Above the end skin of a yard vehicle we need a cover that sheds rain and finishes the body's top edge. Two per vehicle, 40 a year.

Datum: the front plane, the centre line and the ground, in mm. Bracket tops lie at height 920, with M6 threads 77 back, at ±140 and ±420. A crossbar at the same height supports the sheet from 162 to 242 back; the next one begins 252 back. Side walls have their inner faces at ±695 and outer faces at ±700, and their upper front corners are bevelled 40 mm at 45°. Beyond ±470 the body sweeps back 20°.

The skin below ends at height 735 within ±305 (folded edge to 741 within ±180) and rises to 805 at ±370; keep about 7 beside the fold. A cabinet overhangs at height 960 from 117 back, so the cover has to slide in from the front.

Only 40 mm lie between the supports and the cabinet, and the cover has to pass through them. Its top is therefore a flat 3 mm sheet without any upstand, 923 mm high when it rests on the brackets. It runs 250 mm back, over the crossbar and short of the next one.

Four 6.6 mm holes stand 77 mm back, ahead of the cabinet, where a driver can reach the screws.

The front and both swept parts fold down 45° over the same 40 mm bevel as the side walls, then another 45° into a skirt. The skirt follows the step of the skin below and leaves a 7 mm joint, or 1 mm above its folded edge. The three folded faces meet at mitred edges with a small gap, so each can be bent without fouling the next.

DC01 folds well at this thickness, and laser and press brake need no dies for 40 a year.

The part in build123d (millimetres):

```python
"""Cowl. x points forward, with the front plane at x = 1952; z = 0 is the underside of the top sheet, 920 above the ground."""

from math import cos, hypot, radians, sin, sqrt, tan
from build123d import *

BODY_Y = 700
BODY_TOP = 923
SIDE_T = 5
INNER_Y = BODY_Y - SIDE_T
NOSE_X, KINK_Y, WING_ANGLE, SKIN_T = 1952, 470, 20, 3
SEAM_LOW = 735
SEAM_HIGH = 805
SEAM_GAP = 7
SEAM_YS = (305, 370)
COWL_CHAMFER = 40
COWL_BACK = 1702
COWL_SCREW_X, COWL_SCREW_YS = 1875, (-420, -140, 140, 420)  # ahead of the cabinet, where a driver reaches them
X, Y, Z = Vector(1, 0, 0), Vector(0, 1, 0), Vector(0, 0, 1)
SIDES = (1, -1)


def place(origin, z=Z, x=None):
    """A place with its z axis, and its x axis if that matters."""
    return Location(Plane(origin, x_dir=x or (Y if abs(Vector(z).X) > 0.9 else X), z_dir=z))


def outline(corners, plane=Plane.XY):
    """A closed sketch through corners (u, v) or (u, v, radius)."""
    with BuildSketch(plane) as sketch:
        Polygon(*[c[:2] for c in corners], align=None)
        for radius in {c[2] for c in corners if len(c) > 2}:
            vertices = sketch.vertices()
            fillet([vertices.sort_by_distance((*c[:2], 0))[0] for c in corners if c[2:] == (radius,)], radius)
    return sketch.sketch


def oblong(length, width, radius=0, spots=((0, 0),), plane=Plane.XY):
    with BuildSketch(plane) as sketch:
        with Locations(*spots):
            RectangleRounded(length, width, radius) if radius else Rectangle(length, width)
    return sketch.sketch


def discs(d, spots=((0, 0),), plane=Plane.XY):
    with BuildSketch(plane) as sketch:
        with Locations(*spots):
            Circle(d / 2)
    return sketch.sketch


def pad(sketch, height, way=Z):
    extrude(sketch, height, dir=way)


def cut(sketch, depth, way=Z):
    extrude(sketch, depth, dir=way, mode=Mode.SUBTRACT)


def holes(d, spots, depth, plane=Plane.XY):
    cut(discs(d, spots, plane), depth, plane.z_dir)


def setback(angle, t):
    """From the outside corner of a fold to where its radius begins; the inside radius is one thickness."""
    return 2 * t * tan(radians(abs(angle)) / 2)


def fold(plane, a, b, angle, t):
    """A bend along the edge a to b, with the metal on its left. Gives the next wall's plane: x along the edge, y away from it."""
    a, b = plane.from_local_coords(a), plane.from_local_coords(b)
    edge = Plane((a + b) / 2, x_dir=a - b, z_dir=plane.z_dir)
    axis = Axis(edge.origin + edge.z_dir * (2 * t if angle > 0 else -t), edge.x_dir * (1 if angle > 0 else -1))
    revolve(oblong((a - b).length, t, 0, [(0, t / 2)], Plane(edge.origin, x_dir=edge.x_dir, z_dir=-edge.y_dir)), axis, abs(angle))
    return Plane(Location(edge) * Pos(0, 0, 2 * t if angle > 0 else -t) * Rot(X=angle) * Pos(0, 0, -2 * t if angle > 0 else t))


def flange(plane, a, b, length, t, angle=90):
    """A square flange, length past its bend."""
    wall = fold(plane, a, b, angle, t)
    pad(oblong(hypot(a[0] - b[0], a[1] - b[1]), length, 0, [(0, length / 2)], wall), t, wall.z_dir)
    return wall


def wing(side, along, z, out=0):
    """A place on the angled part of the front fascia: z outward, y up."""
    c, s = cos(radians(WING_ANGLE)), sin(radians(WING_ANGLE))
    return place((NOSE_X - along * s + out * c, side * (KINK_Y + along * c + out * s), z), (c, side * s, 0), (-side * s, c, 0))


t, back, mitre = SKIN_T, setback(45, SKIN_T), tan(radians(WING_ANGLE / 2))
inset, slope = COWL_CHAMFER + back, COWL_CHAMFER * sqrt(2) - 2 * back
drop = lambda z: BODY_TOP - inset - z - SEAM_GAP
end = lambda i: (INNER_Y - 1 - KINK_Y + i * sin(radians(WING_ANGLE))) / cos(radians(WING_ANGLE))
joint = lambda i: (i + t) * mitre + 0.2
spot = lambda side, along: tuple(wing(side, along, 0, -inset).position)[:2]
with BuildPart() as part:
    rim = [(COWL_BACK, INNER_Y - 1), spot(1, end(inset)), spot(1, inset * mitre)]
    pad(outline([(x, -y) for x, y in rim] + rim[::-1]), t)
    holes(6.6, [(COWL_SCREW_X, y) for y in COWL_SCREW_YS], t)
    upper, lower = KINK_Y - joint(inset), KINK_Y - joint(back)
    wall = fold(Plane.XY, (NOSE_X - inset, -upper), (NOSE_X - inset, upper), -45, t)
    pad(outline([(-upper, 0), (upper, 0), (lower, slope), (-lower, slope)], wall), t, wall.z_dir)
    wall = fold(wall, (lower, slope), (-lower, slope), -45, t)
    edge = [(lower, 0), (lower, drop(SEAM_HIGH)), (SEAM_YS[1] - 3, drop(SEAM_HIGH)), (SEAM_YS[0] - 3, drop(SEAM_LOW))]
    pad(outline(edge + [(-u, v) for u, v in edge[::-1]], wall), t, wall.z_dir)
    for side in SIDES:
        first, last = joint(inset), end(COWL_CHAMFER - t)
        wall = fold(Plane.XY, *[spot(side, s) for s in (first, last)[::side]], -45, t)
        at = lambda along, v: (side * ((first + last) / 2 - along), v)
        foot = [at(joint(back), slope), at(end(0), slope)]
        pad(outline([at(last, 0), at(first, 0), *foot][::side], wall), t, wall.z_dir)
        flange(wall, *foot[::side], drop(SEAM_HIGH), t, -45)

result = part.part
```
